An upright air cylinder swings a picker's arm and has to tilt about its foot. The eye joins the cylinder to a fixed pivot pin. Datum: the pivot axis, midway along the bearings.

- Pivot: two ball bearings 10 × 19 × 5 mm side by side, filling -5 to 5 along the pin. They must be held both ways.
- The pin's 25 mm shoulder ends at -12; a 12.6 mm step runs on from it to the bearings. Behind, a 12 mm spacer leads to a nut that begins at 9.
- Cylinder: end face 32 mm above the axis, with an M10 stud 12 mm long.
- Load: 754 N push, 633 N pull, along the cylinder.
- Tilt: up to 23 degrees to either side.
- Needed: 400 a year.

With 754 N at most, the bearings set the size and not the stress, so the eye is milled from 6061 bar.

It is 30 mm wide, round below and square above, and 18 mm thick, from -10 to 8. That leaves 2 mm to the pin's shoulder and 1 mm to the nut, so it tilts freely.

The bearing bore is 18.98 mm for a light press and is cut from the rear. A 5 mm lip with a 17 mm hole stops the outer rings in front and lets the pin's 12.6 mm step through. A circlip groove, 20 mm across, holds them behind. The wall beside the bore is 5.5 mm; the pull puts about 3 MPa on that section.

The top is a flat face at 32 mm with an M10 thread 14 mm deep, 2 mm more than the stud. The drill point stops about 1.5 mm above the bearing bore, which is as deep as this height allows.

The model, in CadQuery:

```python
"""Cylinder eye."""

import math
import cadquery as cq

PITCH = {2: 0.4, 3: 0.5, 4: 0.7, 5: 0.8, 6: 1, 8: 1.25, 10: 1.5, 12: 1.75, 20: 2.5}
LEAD = 0.5  # lead-in chamfers
TIGHT = 0.02
FOOT_BEARING = (10, 19, 5)  # 6800
FOOT_BORE = FOOT_BEARING[1] - TIGHT  # N7
FOOT_CLIP = (20, 1)
EYE_W, EYE_FRONT, EYE_REAR, EYE_TOP = 30, -10, 8, 32


def point_of(d):
    return d / 2 / math.tan(math.radians(59))


def tapped(d, depth):
    """A blind thread, drilled three pitches deeper."""
    pitch = PITCH[d]
    core, deep = round(d - pitch, 1), depth + 3 * pitch
    return (
        cq.Workplane("XZ")
        .polyline([
            (0, 0),
            (d / 2, 0),
            (d / 2, -depth),
            (core / 2, -depth),
            (core / 2, -deep),
            (0, -deep - point_of(core)),
        ])
        .close()
        .revolve(360, (0, 0, 0), (0, 1, 0))
    )


_, outer, width = FOOT_BEARING
rear = cq.Plane.named("XZ", origin=(0, EYE_REAR, 0))

part = (
    cq.Workplane(rear)
    .moveTo(-EYE_W / 2, 0)
    .threePointArc((0, -EYE_W / 2), (EYE_W / 2, 0))
    .lineTo(EYE_W / 2, EYE_TOP)
    .lineTo(-EYE_W / 2, EYE_TOP)
    .close()
    .extrude(EYE_REAR - EYE_FRONT)
)

# A fitting bore with its lead-in.
part = part.cut(cq.Workplane(rear).circle(FOOT_BORE / 2).extrude(EYE_REAR + width))
part = part.faces(">Y").edges("%CIRCLE").edges(cq.selectors.RadiusNthSelector(0)).chamfer(LEAD)

part = part.cut(cq.Workplane(rear).circle((outer - 2) / 2).extrude(EYE_REAR - EYE_FRONT))

clip_groove = (
    cq.Workplane("XZ", origin=(0, width, 0))
    .circle(FOOT_CLIP[0] / 2)
    .extrude(-(FOOT_CLIP[1] + 0.1))
)
part = part.cut(clip_groove)

part = part.cut(tapped(10, 14).translate((0, 0, EYE_TOP)))

result = part
```
